A child works a toy robot hand by hooking fingers into three of these parts and pulling. Each hangs on a 0.6 mm nylon line, which either slides through it, to share the pull between two robot fingers, or is tied to it. Take the point where the line passes through as the datum. A finger up to 14 mm thick must fit in below, and it pulls with up to 40 N. On release the part is drawn up against the flat underside of a bar, at the mouth of a 3.9 mm wide slot from which the line comes. The nearest neighbour hangs 28 mm to the side. It is handled indoors, all the time, so it must be kind to skin. The yearly need is 150,000.

The finger sets the opening: 18.4 mm wide and 15.4 mm high for a 14 mm finger. With a 2.8 mm band the ring is 24 mm wide, which leaves 4 mm to a neighbour 28 mm away.

It is a D with its straight side up and a lug in the middle of that side. The lug has a 2.4 mm eye for the line, and its round top settles in the mouth of the slot. The edges of the eye and the opening are rounded to R0.7, for the sliding line and for the skin.

ABS carries the load. Taken as a beam with fixed ends, the straight side sees 40 × 18.4 / 8 = 92 N mm on a section modulus of about 4.6 mm³, so 20 MPa.

The ring is 4.4 mm thick, with each face sunk by 0.4 mm inside an outer rim. It is injection moulded flat and parted at mid-thickness. A gate at one side makes the flows round the opening meet in the other, away from the eye and from the curve that the finger pulls on. A second, short seam can't be avoided: the plastic parts round the pin that forms the eye and meets again just behind it. There the line's 40 N is shared by the two sides of the eye, about 9 mm² each, so the seam sees some 2.2 MPa on average, which is little for ABS even at a seam.

The model, in OpenSCAD:

```openscad
/* Pull ring. */

$fn = 96;

EDGE_R = 0.4;
RING_W = 24;
RING_BAND = 2.8;
RING_H = 21;
RING_T = 4.4;
RING_SHOULDER_R = 5.5;
RING_TOP = -0.5;
LUG_R = 3.6;
LUG_HOLE = 2.4;
LUG_BLEND = 1.5;
RING_EDGE_R = 0.7;
RING_RIM = 0.9;
RING_RECESS = 0.4;  // each face is sunk inside a rim

EDGE_STEPS = 6;  // facets across a rounded edge
eps = 0.01;

middle = RING_TOP - RING_H + RING_W / 2;
shoulder = [RING_W / 2 - RING_SHOULDER_R, RING_TOP - RING_SHOULDER_R];

// centre of the blend between the lug and the straight side
blend_y = RING_TOP + LUG_BLEND;
blend_x = sqrt(pow(LUG_R + LUG_BLEND, 2) - pow(blend_y, 2));
blend_a = atan2(blend_y, blend_x);

// skip leaves out that many points at both ends
function arc(centre, r, from, to, skip = 0) =
    let (n = ceil(abs(to - from) * $fn / 360))
    [for (i = [skip : n - skip])
        let (a = from + (to - from) * i / n)
        centre + r * [cos(a), sin(a)]];

// A D with its straight side up; top holds the points along that side.
function ring_outline(inset, top = []) = concat(
    arc([0, middle], RING_W / 2 - inset, 180, 360),
    arc(shoulder, RING_SHOULDER_R - inset, 0, 90),
    top,
    arc([-shoulder.x, shoulder.y], RING_SHOULDER_R - inset, 90, 180)
);

// The ring with its lug.
function ring_plan(inset) = ring_outline(inset, concat(
    arc([blend_x, blend_y], LUG_BLEND + inset, 270, 180 + blend_a),
    arc([0, 0], LUG_R - inset, blend_a, 180 - blend_a, skip = 1),
    arc([-blend_x, blend_y], LUG_BLEND + inset, -blend_a, -90)
));

function at_height(points, z) = [for (p = points) [p.x, p.y, z]];

// Solid through a stack of outlines with equal point counts, lowest first.
module skin(layers) {
    n = len(layers[0]);
    m = len(layers);
    polyhedron(
        points = [for (layer = layers) for (p = layer) p],
        faces = concat(
            [[for (i = [0 : n - 1]) i]],
            [[for (i = [n - 1 : -1 : 0]) (m - 1) * n + i]],
            [for (k = [0 : m - 2]) for (i = [0 : n - 1])
                [k * n + i, (k + 1) * n + i, (k + 1) * n + (i + 1) % n]],
            [for (k = [0 : m - 2]) for (i = [0 : n - 1])
                [k * n + i, (k + 1) * n + (i + 1) % n, k * n + (i + 1) % n]]
        )
    );
}

// Rounded outer edges, as [inset, height]
body_upper = [for (i = [0 : EDGE_STEPS])
    let (a = 90 * i / EDGE_STEPS)
    [EDGE_R * (1 - cos(a)), RING_T / 2 - EDGE_R * (1 - sin(a))]];

// Rounded edges of the openings, as [growth, height]
floor_z = RING_T / 2 - RING_RECESS;
opening_upper = concat(
    [for (i = [0 : EDGE_STEPS])
        let (a = 90 * i / EDGE_STEPS)
        [RING_EDGE_R * (1 - cos(a)), floor_z - RING_EDGE_R * (1 - sin(a))]],
    [[RING_EDGE_R, RING_T]]
);

// The upper half of an edge profile, with its mirror image below it
function both_sides(upper) = concat(
    [for (i = [len(upper) - 1 : -1 : 0]) [upper[i][0], -upper[i][1]]],
    upper
);

module body() {
    skin([for (s = both_sides(body_upper)) at_height(ring_plan(s[0]), s[1])]);
}

module recess() {
    translate([0, 0, floor_z])
        linear_extrude(height = RING_RECESS + eps)
            polygon(ring_plan(RING_RIM));
}

module window() {
    skin([for (s = both_sides(opening_upper))
        at_height(ring_outline(RING_BAND - s[0]), s[1])]);
}

module lug_hole() {
    rotate_extrude()
        polygon(concat(
            [[0, -RING_T]],
            [for (s = both_sides(opening_upper)) [LUG_HOLE / 2 + s[0], s[1]]],
            [[0, RING_T]]
        ));
}

module ring() {
    rotate([90, 0, 0])
        difference() {
            body();
            for (side = [0, 1])
                mirror([0, 0, side])
                    recess();
            window();
            lug_hole();
        }
}

ring();
```
